Thirty-two arc magnets are bonded round a steel ring of 180.9 mm outside radius, north and south outward in turn. They must stand at an even 11.25° pitch while the glue sets, though each pulls at its neighbours. This part spaces eight of them, and four such parts close the ring. A magnet is 60 mm long, spans 9.75° and is 6 mm thick, with its inner face at 181 mm radius. The channel round the steel is 65 mm wide. Potting resin is poured over everything afterwards and has to bond to the magnets' sides. The part must not disturb the field; 480 are needed a year.

What is needed is a ladder: eight windows with thin bars between them. PET is not magnetic and doesn't conduct, so it leaves the field alone and has no eddy currents. The ladder is laser cut from 3 mm sheet and bent hot to the steel's radius.

The windows are 0.15 mm larger than the magnet on every side, so the magnets drop in and still stand at their pitch. That leaves bars 4.4 mm wide between magnets and rails about 2 mm wide along the edges. At the two ends are half bars, so that the next cage continues the same pitch.

The sheet is half as thick as the magnets. It guides their lower 3 mm, and the potting can bond to the upper 3 mm. The whole cage is 64.6 mm wide and has 0.2 mm of play on each side of the channel.

CAD program (CadQuery, mm):

```python
"""Magnet cage. A ladder on the back iron that holds eight magnets at their pitch; four close the ring."""

from math import degrees
import cadquery as cq

BOND = 0.1  # bond line
STACK = 60
ROTOR_R = 188.5
CHANNEL_R = 172.8
CHANNEL_HALF = 32.5
IRON_ARCS = 4
IRON_T = 8
IRON_R, IRON_HALF = CHANNEL_R + BOND, CHANNEL_HALF - 2 * BOND
POLES = 32
MAGNET_ARC = 9.75
MAGNET_R = IRON_R + IRON_T + BOND
CAGE_T, CAGE_PLAY = 3, 0.15


def arc_piece(r0, r1, half, angle):
    """A band revolved through an angle, with its middle on +X."""
    return (
        cq.Workplane("XZ")
        .moveTo((r0 + r1) / 2, 0)
        .rect(r1 - r0, 2 * half)
        .revolve(angle, (0, 0, 0), (0, 1, 0))
        .rotate((0, 0, 0), (0, 0, 1), -angle / 2)
    )


play, windows = degrees(CAGE_PLAY / MAGNET_R), POLES // IRON_ARCS
window = arc_piece(IRON_R, ROTOR_R, STACK / 2 + CAGE_PLAY, MAGNET_ARC + 2 * play)
cage = arc_piece(MAGNET_R, MAGNET_R + CAGE_T, IRON_HALF, 360 / IRON_ARCS - play)
for k in range(windows):
    cage = cage.cut(window.rotate((0, 0, 0), (0, 0, 1), (k - (windows - 1) / 2) * 360 / POLES))

result = cage
```
